Two leads come up out of a turning tube in a robot joint and bend over to plugs on a fixed circuit board. They need a guide that stands still. The datum is the centre of the board's hole, on its top face.

- Board: 1.6 mm thick, 21 mm hole. One M2.5 board screw stands 37 mm out, 140° round from +x.
- Below: the tube's nylon liner, 13 mm bore, ends 1.8 mm under the datum and turns up to 270° either way.
- Leads: 3.5 and 2.4 mm thick, loose cores in a braided sleeve. They leave toward +y, to plugs that begin at y = 25 mm.
- The leads twist with the joint; no twist or pull may reach the plugs.
- The guide goes in after the leads are threaded.
- 1,200 a year.

The leads would wear where they bend over a turning edge, so the bend must lie on the fixed guide. Its throat is 12.6 mm, just under the liner's 13, and opens upward in a trumpet with a 3.8 mm radius.

A 20.6 mm pilot centres it in the board's hole. The pilot goes only 1.2 mm deep, which leaves 0.6 mm to the turning liner.

Toward the plugs a small bridge stands over a pocket 3 mm wide and 1.5 mm high. A 2.5 mm cable tie passes under the bridge and over both leads, and the twist ends there. An arm 2.5 mm thick runs out to the board screw, so the guide needs no hole of its own in the board.

A 2 mm slit opposite the bridge lets the cores in one at a time.

Printed in PA12 powder the piece needs no mould, and nylon is kind to the leads.

The model, in build123d:

```python
"""Large cable guide."""

from types import SimpleNamespace
from build123d import *

EDGE = 0.3
DRILL_POINT = 0.3  # its length, times the drill's diameter
CLEARANCE = {2: 2.4, 2.5: 2.9, 3: 3.4, 4: 4.5, 5: 5.5, 6: 6.6, 8: 9, 10: 11}
MODULE = dict(
    name=("Large", "Small"),
    # the metals of output flange, clamp ring and hub: the wrist's are light, for the shoulder's sake
    carrier=("steel C45", "aluminium 6061-T6"), clamp=("steel C45", "aluminium 7075-T6"), hub_metal=("alloy steel 42CrMo4", "aluminium 7075-T6"),
    # housing
    barrel_d=(120, 84), port_d=(118, 78), port_z=(76, 57), port_x=(75, 50), wall=(4.5, 3.5),
    back_r=(52, 39), crotch_r=(4, 2),
    rim_x=(45, 33), rim_half=(57, 39.5), rim_egg=(0.01, 0.08),  # the cap's rim: its reach toward the port, and its oval
    ring_d=(96, 68), ring_z=(52, 39), boss_d=(82, 60), boss_z=(87, 65),  # gear ring and motor boss
    # Beside a spigot or pilot every dowel is a coiled spring pin, which takes up the error between two drilled holes
    # seams: radial dowels carry the torque, and radial screws draw the port's ring tight on the spigot
    spigot_d=(98, 64), spigot_len=(13, 9), spigot_bore=(82, 50), collar_d=(114, 74.5),
    seam_count=(12, 8), seam_m=(4, 3), seam_screw=(12, 8), seam_z=(7, 4.5), seam_dowel=((4, 16), (3, 12)),
    seat_end_d=(16, 12), band_w=(11.5, 7.8),
    # crossed-roller bearing RB7013 or RA5008 and its clamps
    roller_bore=(70, 50), roller_d=(100, 66), roller_z=(4.5, 3.5), roller_w=(13, 8), race_d=(78, 54), relief_d=(92, 60),
    clamp_d=(115, 80), clamp_pcd=(107, 72), clamp_count=(12, 8),
    flange_pcd=(57, 40), flange_m=(5, 3), flange_screw=(14, 10), flange_dowel=((5, 12), (3, 8)), flange_bore=(42, 28.5), dish_z=(-6, -4.5), hub_bore=(65, 45), hub_z=(20, 13.5),
    # strain-wave set, high-torque size 25 or standard size 17, 34 or 26.5 from the cup's boss to the back of the circular spline
    ratio=(120, 100),
    cup_boss_d=(40, 27.2), cup_boss_z=(8, 4), cup_floor_z=(11, 6.5), cup_boss_w=(6, 4.5), cup_d=(62.4, 42.6), cup_pcd=(30, 20), cup_m=(6, 4), cup_screw=(20, 14),
    gear_d=(85, 60), gear_z=(32, 24), gear_w=(10, 6.5), gear_pcd=(75, 54), gear_m=(4, 3), gear_screw=(20, 16),
    cup_dowel=((5, 16), (3, 12)), gear_dowel=((4, 16), (3, 12)), gear_dowel_z=(36, 26.5),
    pin_floor=(1, 0.8), pin_room=(0.5, 0.3),  # spring pins are hollow, so their holes in hub and nut ring stop short of the gear's grease
    wave_z=(28, 21), wave_w=(5, 4.5), wave_lead_in=(0.8, EDGE), wave_dish_d=(44, 31),
    # bearing plate, ball bearings 6805 or 6803, and the seals on both sides of the wave generator: the inner one runs on the shaft's nose
    plate_w=(4, 3.5), plate_boss_d=(42, 30), seal_d=(32, 23), seal_z=(34.5, 27), seal_w=(4, 3), nose_d=(22, 15), inner_seal_d=(28, 21),
    shaft_d=(25, 17), shaft_bore=(19, 13), ball_d=(37, 26), ball_w=(7, 5), ball_race_d=(28.8, 19.9),
    # frameless motor
    stator_d=(68, 48), stator_bore=(46, 29), stator_z=(49, 40), stack=(28, 14), winding=(4, 3), rotor_bore=(28, 19.5), rotor_len=(28, 15), rotor_collar=(1.5, 2),
    lead_y=(-9, -6),
    # cable tube, brake, encoders and boards
    tube_d=(18, 12), tube_bore=(15, 10), bush_d=(20, 14), catch_r=(31.5, 21),
    # The nested wave springs, in N and N/mm. The bearings' keeps above the wave generator's thrust over 0.3 of tolerance
    bearing_spring=((170, 70), (85, 45)), brake_spring=((150, 70), (65, 40)),
    ring=((20, 34), (15, 29)), head=("iC-MU150", "iC-MU"), head_r=(13.48, 11.24),  # two-track nonius rings of 32 pole pairs, and their read heads
    board_d=(82, 59), board_flat=(33, 20.5), board_hole=(21, 15), spacer_pcd=(74, 52),
    power_d=(3.5, 3), bus_d=(2.4, 2), motor_lead_d=(3.5, 2.8), bend_r=(12, 9), tube_plug_y=(25, 18.5),
    # cap: its screws in the plane of the rim, and the ovals of its side and its top (front x, z, back x, z, half width) above the rim's lowest point
    cap_wall=(2.5, 2), cap_m=(3, 2.5), cap_screw=(8, 8), cap_seat=(2.5, 2), cap_lug=(10, 8), cap_stop=(5.4, 4.9),
    cap_holes=(((-65, 0), (56, 22), (56, -22)), ((-46.5, 0), (42, 14.5), (42, -14.5))),
    cap_rows=(((-58.5, 50, 40, 106, 53), (-48.5, 83, 32, 106.5, 43)), ((-41.5, 42, 27, 78, 35), (-35, 72, 19, 81.5, 29))),  # the sides have draft
    cap_shoulder=((0.18, 0.13), (0.25, 0.22)),
    # ratings at the joint
    rated=(140, 39), peak=(180, 54), speed=(180, 225),
)
BAND_T = 1.5
PILOT_LEN = 1.5
RUN_GAP = 0.5
LINER_T = 1
WASHER_GAP = 1.5
LIP_T, LIP_W, PLATE_STEP = 2, 1.25, 0.5  # the housing's lip locates the rear bearing, and the bearing plate has a seat of its own
STATOR_LEDGE, WINDING_ROOM, BALL_WALL = 1.5, 1, 3.5  # the stator stops on a ledge, and the large one's windings lie in recesses round the two bearings
SLEEVE_FLANGE = 0.6
SHIM_T = 0.2
PRESSURE_T = 0.8
LINING_T = 0.5
RATCHET_T = 1.5
RATCHET_RIM = 3.5
SLEEVE_NECK = 1
NUT_T = 3.3
HEAD_T = 0.9
HEAD_GAP = 0.4
SPACER_M = 2.5
LOW_SPACER = 10
HIGH_SPACER = 8
SPACER_ANGLES = (70, 140, 290)
ENCODER_BOARD_T = 1.2
DRIVE_BOARD_T = 1.6
GUIDE_H, GUIDE_PILOT, GUIDE_ROUND, GUIDE_RIM, GUIDE_SLIT, GUIDE_ARM = 3, 1.2, 3.8, 0.75, 2, (6, 2.5)  # the cable guide on the drive board
TIE_W = 2.5


def module(size):
    """The sizes of one kind of module, with those that follow from them."""
    s = SimpleNamespace(**{name: pair[size] for name, pair in MODULE.items()})
    s.rebate_d = s.port_d - 2 * BAND_T
    s.seam_seat = s.rebate_d - 2 * (s.seam_m + EDGE)
    s.roller_end = s.roller_z + s.roller_w
    s.gear_end = s.gear_z + s.gear_w
    s.ledge_z = s.gear_end + s.plate_w
    s.plate_d = s.gear_d - PLATE_STEP
    s.washer_z = s.seal_z + s.seal_w
    s.front_ball_z = s.washer_z + WASHER_GAP
    s.inner_seal_z = s.wave_z - 1 - s.seal_w
    s.nose_z = s.inner_seal_z + RUN_GAP
    s.stack_end = s.stator_z + s.stack
    s.recess_d = s.stator_d - 2 * STATOR_LEDGE
    s.recess_z = s.stack_end + s.winding + WINDING_ROOM
    s.front_recess_z = s.stator_z - s.winding - WINDING_ROOM
    s.ball_boss_d = s.ball_d + 2 * BALL_WALL
    s.ball_floor_z = s.boss_z - LIP_T
    s.rear_ball_z = s.ball_floor_z - s.ball_w
    s.lip_d = s.ball_d - 2 * LIP_W
    s.shaft_end_d = s.shaft_d - 1
    s.neck_d = s.shaft_d + 2 * SLEEVE_NECK
    s.spring_d = s.lip_d - 2 * RUN_GAP
    s.lining_d = s.rotor_bore + 2 * RATCHET_RIM - 0.5
    s.shim_z = s.ball_floor_z + RUN_GAP + SLEEVE_FLANGE
    s.pressure_z = s.shim_z + SHIM_T + WASHER_GAP
    s.ratchet_z = s.pressure_z + PRESSURE_T + LINING_T
    s.step_z = s.ratchet_z + RATCHET_T + LINING_T
    s.motor_ring_z = s.step_z + NUT_T
    s.shaft_end = s.motor_ring_z - 0.2
    s.cup_boss_end = s.cup_boss_z + s.cup_boss_w
    s.hub_floor_z = s.cup_boss_z + PILOT_LEN
    s.flange_dowel_depth = s.hub_floor_z - s.pin_floor - DRILL_POINT * s.flange_dowel[0]
    s.flange_dowel_z = s.flange_dowel_depth - s.pin_room - s.flange_dowel[1]
    s.cup_dowel_depth = s.cup_screw - s.cup_boss_end - s.pin_floor - DRILL_POINT * s.cup_dowel[0]
    s.cup_dowel_z = s.cup_boss_end + s.cup_dowel_depth - s.pin_room - s.cup_dowel[1]
    s.lead_z = s.stack_end + 1
    s.encoder_z = s.boss_z + LOW_SPACER
    s.output_ring_z = s.encoder_z + ENCODER_BOARD_T + HEAD_T + HEAD_GAP
    s.drive_z = s.encoder_z + ENCODER_BOARD_T + HIGH_SPACER
    s.plug_z = s.drive_z + DRIVE_BOARD_T
    s.lane = s.power_d / 2 + 0.1
    s.tie_y = s.board_hole / 2 + GUIDE_RIM + RUN_GAP + TIE_W / 2
    return s


LARGE = module(0)
UP = (Align.CENTER, Align.CENTER, Align.MIN)


def half_section(corners):
    """The face of a round piece from corners (diameter, z); a third figure chamfers that corner, or rounds it if negative."""
    with BuildSketch() as section:
        Polygon(*[(c[0] / 2, c[1]) for c in corners], align=None)
        for d, z, size in (c for c in corners if len(c) > 2):
            corner = section.vertices().sort_by_distance((d / 2, z, 0))[0]
            if size > 0:
                chamfer(corner, size)
            else:
                fillet(corner, -size)
    return Plane.XZ * section.sketch.face()


def turned(corners, mode=Mode.ADD):
    revolve(half_section(corners), Axis.Z, mode=mode)


s = LARGE

throat, pilot, rim, bridge = s.tube_bore - 2 * LINER_T - 0.4, s.board_hole - 0.4, s.board_hole + 2 * GUIDE_RIM, s.tie_y + TIE_W / 2 + 1.5
with BuildPart() as piece:
    turned([(throat, -GUIDE_PILOT), (pilot, -GUIDE_PILOT, EDGE), (pilot, 0), (rim, 0), (rim, GUIDE_H), (throat, GUIDE_H, -GUIDE_ROUND)])
    with Locations((0, bridge, 0)):
        Box(4 * s.lane, bridge - rim / 2 + 0.6, GUIDE_H, align=(Align.CENTER, Align.MAX, Align.MIN))
    chamfer(piece.edges().group_by(Axis.Y)[-1].sort_by(Axis.Z)[-1], 1.2)
    with Locations((0, s.tie_y, 0)):
        Box(4 * s.lane, TIE_W + 0.5, GUIDE_H / 2, align=UP, mode=Mode.SUBTRACT)
    with BuildSketch(Plane.XY.rotated((0, 0, SPACER_ANGLES[1]))):
        with Locations((s.spacer_pcd / 4, 0)):
            SlotCenterToCenter(s.spacer_pcd / 2, GUIDE_ARM[0])
        Circle(s.board_hole / 2, mode=Mode.SUBTRACT)
        with Locations((s.spacer_pcd / 2, 0)):
            Circle(CLEARANCE[SPACER_M] / 2, mode=Mode.SUBTRACT)
    extrude(amount=GUIDE_ARM[1])
    Box(GUIDE_SLIT, rim, 4 * GUIDE_H, align=(Align.CENTER, Align.MAX, Align.CENTER), mode=Mode.SUBTRACT)

result = piece.part
```
